To reverse the feed of a hobbing machine, an operator swings an idler gear between two change gears. Design the stud that this idler turns on. Distances are from the outer face of the swinging plate that carries it.
- The plate is 16 mm thick, slides on a wall behind it, and has a slot 14 mm wide. A T-nut M12 in the slot has its thread from −15 to −1.
- A loose collar, 12.5 mm bore and 3.9 mm thick, lies on the plate as a spacer.
- The bronze idler has a 16 mm bore and runs at 4 to 32. It has 18 teeth of module 4.
- The operator shifts and locks the stud from outside with a spanner. A shut door stands at 64.
- Each of the two meshes loads the idler with about 25 N, at some 13 rpm.
- The room is dry, so the bore is oiled by hand through a 6 mm drive-in oiler.
- 30 a year.

The stud has to clamp itself to the plate yet leave the gear free. Its 15.94 mm journal therefore starts with a shoulder at 3.9, which clamps the collar to the plate. The journal is 28.2 mm long, so the 28 mm gear keeps 0.2 mm of end play under the 38 mm head however hard the stud is tightened.

A 24 mm hexagon on the head takes the spanner from outside. The M12 thread ends at −15, inside the plate's back, and so can't scrape the wall as the plate swings. The whole stud ends at 47.1, clear of the door.

With about 50 N on it at 13 rpm, a plain journal with 0.06 mm of play is enough. Oil enters through the hexagon, runs down a 5 mm bore and leaves by a 3 mm cross hole at the middle of the gear's face.

C45 suits the thread and the journal. The stud is turned and threaded from bar, the hexagon is milled, and the cross hole is drilled in a jig.

The part in build123d (millimetres):

```python
"""Idler stud."""

import math
from build123d import *

GEAR_W, GEAR_GAP = 28, 20
STUD_D = 16
RUN = 0.06
SLIP = 0.02
X, Y, Z = Vector(1, 0, 0), Vector(0, 1, 0), Vector(0, 0, 1)
CUT = Mode.SUBTRACT


def frame(at=(0, 0, 0), way=Z, across=None):
    """A place at a point, with its z along way."""
    way = Vector(way)
    return Plane(origin=at, z_dir=way, x_dir=across or (Y if abs(way.X) > 0.9 else X - way * way.X)).location


def polar(r, degrees):
    return r * math.cos(math.radians(degrees)), r * math.sin(math.radians(degrees))


def barrel(axis, centres, d, ends, mode=Mode.ADD):
    """Round bosses or bores along an axis; a centre is (y, z), (x, z) or (x, y)."""
    a, b = sorted(ends)
    spots = [{"x": (a, u, v), "y": (u, a, v), "z": (u, v, a)}[axis] for u, v in (centres if isinstance(centres, list) else [centres])]
    add([Solid.make_cylinder(d / 2, b - a, Plane(frame(p, {"x": X, "y": Y, "z": Z}[axis]))) for p in spots], mode=mode)


def outline(corners, plane=Plane.XY):
    """A sketch through corners (u, v) or (u, v, radius)."""
    with BuildSketch(plane) as sketch:
        turn = sum(p[0] * q[1] - q[0] * p[1] for p, q in zip(corners, corners[1:] + corners[:1]))
        Polygon(*[c[:2] for c in (corners if turn > 0 else corners[::-1])], align=None)
        for u, v, r in (c for c in corners if len(c) == 3):
            fillet(sketch.vertices().sort_by_distance((u, v, 0))[0], r)
    return sketch.sketch


def prism(axis, corners, ends, mode=Mode.ADD, draft=0):
    """An outline in (y, z), (x, z) or (x, y), extruded along the third axis."""
    a, b = sorted(ends)
    plane = {"x": Plane.YZ.offset(a), "y": Plane.XZ.offset(-b), "z": Plane.XY.offset(a)}[axis]
    extrude(outline(corners, plane), b - a, dir=plane.z_dir, taper=draft, mode=mode)


def turned(profile, place=Location(), mode=Mode.ADD):
    """A profile (radius, z), revolved about the z of a place."""
    add(revolve(outline(profile, Plane.XZ), Axis.Z, mode=Mode.PRIVATE).moved(place), mode=mode)


def stepped(start, steps, bore=0, place=Location(), mode=Mode.ADD, edge=1, lead=0):
    """Diameters (d, up to z) from start on, with a chamfer at both ends and a lead-in at each shoulder."""
    edge, points = edge if mode == Mode.ADD else 0, []
    for k, (d, end) in enumerate(steps):
        begin = steps[k - 1][1] if k else start
        first = edge if k == 0 else lead * (steps[k - 1][0] < d)
        last = edge if k == len(steps) - 1 else lead * (steps[k + 1][0] < d)
        points += [(d / 2 - first, begin), (d / 2, begin + first), (d / 2, end - last), (d / 2 - last, end)]
    turned(list(dict.fromkeys([(bore / 2, start), *points, (bore / 2, steps[-1][1])])), place, mode)


QUADRANT_T = 16


def hexagon(flats, ends, mode=Mode.ADD):
    prism("z", [polar(flats / math.sqrt(3), 60 * k) for k in range(6)], ends, mode)


IDLER_STUD_L = GEAR_GAP - QUADRANT_T + GEAR_W + 0.1
OILER = (6, 7)
long = IDLER_STUD_L
oil_hole = IDLER_STUD_L - GEAR_W / 2

with BuildPart() as stud:
    stepped(1 - QUADRANT_T, [(12, -4), (9.4, -0.5), (12, GEAR_GAP - QUADRANT_T - 0.1), (STUD_D - RUN, long), (38, long + 5)])
    hexagon(24, (long + 5, long + 15))
    stepped(oil_hole - 3, [(5, long + 15 - OILER[1]), (OILER[0] - SLIP, long + 15)], mode=CUT)  # oil way to the journal
    barrel("y", (0, oil_hole), 3, (0, STUD_D), CUT)

result = stud.part
```
